The utility must be able to seal a transformer's four meter terminals and still read them, so they need a flame-retardant cover on their ledge, which is 97 mm wide and 53.5 mm deep with 3 mm front corners and a wall behind it. From the middle of the ledge's front edge, the terminals stand 28 mm back at ±11 and ±33 mm and rise 6.7 mm, and two M3 threaded inserts, 6 mm across and flush with the ledge, sit 5.5 mm back at ±28 mm. Their sealing screws have heads 5.5 mm across and 6 mm high, a 2.62 mm shank and an 8 mm thread ending 33 mm below the head, and must stay with the cover when it comes off; wires leave at both sides, where 75 mm is free from the middle, or in some panels at the front, indoors at -25 to +40 °C, and we need 3,000 a year.

Seeing the terminals through a sealed cover calls for a clear plastic, and polycarbonate in a V0 grade is also tough in the cold. I injection-mould it with 2 mm walls and 1° draft.

The cover is 97 x 53 mm at the rim and 35 mm high, with its rear 10 mm only 22 mm high. The side outlets are arches 17 mm wide and 24 mm high, open at the bottom, so the mould needs no side slides. A 2 mm bead outside and ribs inside stiffen their edges. The front outlet keeps a 1.2 mm skin, to be knocked out only where it's needed.

Two 10 mm columns carry the screws' pressure straight to the ledge. The heads sit in pockets 28 mm up, so 33 - 28 = 5 mm of thread enters the insert. Each column's bore narrows from 6.5 mm, clear of the insert, to 4 mm, so the head bears on the column's wall. At the top a 2.8 mm lip lets the M3 thread be screwed through once, then holds the screw captive by its thinner shank.

The part in CadQuery (millimetres):

```python
"""Terminal cover, about the middle of its rim; the ledge's front edge is at y = -26.5."""

import math

import cadquery as cq

LEDGE_W = 97
LEDGE_R = 3
COVER_L, COVER_H, WALL, DRAFT = 53, 35, 2, 1
STEP_L, STEP_H, COVER_EDGE = 10, 22, 0.6
ARCH_W, ARCH_H, SIDE_ARCH_Y, BEAD, KNOCKOUT_T = 17, 24, -5, 2, 1.2
RIB_PITCH, RIB_W, RIB_H = 26, 1.2, 1.5
SEAL_X, SEAL_Y, COLUMN_D, SEAL_HOLE = 28, -21, 10, 3.4
SEAL_LIP_D, SEAL_LIP_H = 2.8, 1  # the screw's thread is run once through this lip, which then keeps it captive
COLUMN_BORE, COLUMN_NECK = 6.5, 4  # the bore narrows upward, so that the screw's head stands on the column's wall
POCKET_FRONT, POCKET_BACK, POCKET_L, POCKET_Z = 16, 8, 10, 28
SIDES = (-1, 1)


def flared(profile, height, draft):
    """A solid that rises from each wire of the profile and widens by the draft, with its corners kept sharp."""
    solids = cq.Workplane("XY")
    for wire in profile.vals():
        top = wire.offset2D(height * math.tan(math.radians(draft)), "intersection")[0]
        loft = cq.Solid.makeLoft([wire, top.moved(cq.Location((0, 0, height)))])
        solids = solids.add(loft)
    return solids.combine()


def cover_form(inset):
    """The cover as a solid block with its step and screw pockets; inset by the wall, the room inside it."""
    plan = (
        cq.Sketch()
        .rect(LEDGE_W - 2 * inset, COVER_L - 2 * inset)
        .vertices("<Y")
        .fillet(LEDGE_R - inset / 2)
    )
    form = (
        cq.Workplane("XY")
        .placeSketch(plan)
        .extrude(COVER_H - inset, taper=DRAFT)
        .faces(">Z")
        .edges()
        .fillet(COVER_EDGE)
    )
    step = cq.Workplane("XY", origin=(0, COVER_L / 2, STEP_H - inset)).rect(2 * LEDGE_W, 2 * (STEP_L + inset))
    form = form.cut(flared(step, COVER_H, DRAFT))
    front, back = POCKET_FRONT / 2 + inset, POCKET_BACK / 2 + 0.7 * inset
    for side in SIDES:
        pocket = (
            cq.Workplane("XY", origin=(side * SEAL_X, -COVER_L / 2, POCKET_Z - inset))
            .polyline([(-front, 0), (front, 0), (back, POCKET_L + inset), (-back, POCKET_L + inset)])
            .close()
        )
        form = form.cut(flared(pocket, COVER_H, DRAFT))
    return form


def arches(grow):
    """The side and the front cable outlets as solids, larger by grow all round. A knock-out skin closes the front one."""
    outline = (
        cq.Sketch()
        .push([(0, (ARCH_H + grow) / 2)])
        .trapezoid(ARCH_W + 2 * grow, ARCH_H + grow, 90 - DRAFT)
        .reset()
        .vertices(">Y")
        .fillet(ARCH_W / 2 + grow - 0.5)
    )
    limit = cq.Workplane("XY").rect(LEDGE_W + 2 * BEAD, COVER_L).extrude(COVER_H, taper=DRAFT)
    across = cq.Workplane("YZ", origin=(0, SIDE_ARCH_Y, 0)).placeSketch(outline).extrude(LEDGE_W, both=True)
    ahead = cq.Workplane("XZ").placeSketch(outline).extrude(COVER_L)
    return [across.intersect(limit), ahead.intersect(limit.translate((0, KNOCKOUT_T, 0)))]


def cover_room():
    """All that is hollow in the cover, from below."""
    room = cover_form(WALL)
    columns = [(side * SEAL_X, SEAL_Y) for side in SIDES]
    # Screw columns tied to the front wall, and a rib at each side of each outlet
    column_h = POCKET_Z - WALL
    column_top = COLUMN_D / 2 + column_h * math.tan(math.radians(DRAFT / 2))
    for x, y in columns:
        column = cq.Solid.makeCone(COLUMN_D / 2, column_top, column_h, cq.Vector(x, y, 0))
        room = room.cut(cq.Workplane(obj=column))
    side_ribs = (
        cq.Workplane("XY", origin=(0, SIDE_ARCH_Y, 0))
        .rarray(LEDGE_W - 2 * WALL, RIB_PITCH, 2, 2)
        .rect(2 * RIB_H, RIB_W)
    )
    front_ribs = (
        cq.Workplane("XY", origin=(0, WALL - COVER_L / 2, 0))
        .pushPoints([(side * RIB_PITCH / 2, 0) for side in SIDES])
        .rect(RIB_W, 2 * RIB_H)
    )
    room = room.cut(flared(side_ribs, COVER_H, DRAFT / 2)).cut(flared(front_ribs, COVER_H, DRAFT / 2))
    for outlet in arches(0):
        room = room.union(outlet)
    for x, y in columns:
        bore = (
            cq.Workplane("XZ", origin=(x, y, 0))
            .polyline([
                (0, 0),
                (COLUMN_BORE / 2, 0),
                (COLUMN_NECK / 2, POCKET_Z - WALL),
                (SEAL_HOLE / 2, POCKET_Z - WALL),
                (SEAL_HOLE / 2, POCKET_Z - SEAL_LIP_H),
                (SEAL_LIP_D / 2, POCKET_Z - SEAL_LIP_H),
                (SEAL_LIP_D / 2, POCKET_Z),
                (0, POCKET_Z),
            ])
            .close()
            .revolve(360, (0, 0, 0), (0, 1, 0))
        )
        room = room.union(bore)
    return room


outside, beads, room = cover_form(0), arches(BEAD)[0], cover_room()

result = outside.union(beads).cut(room)
```
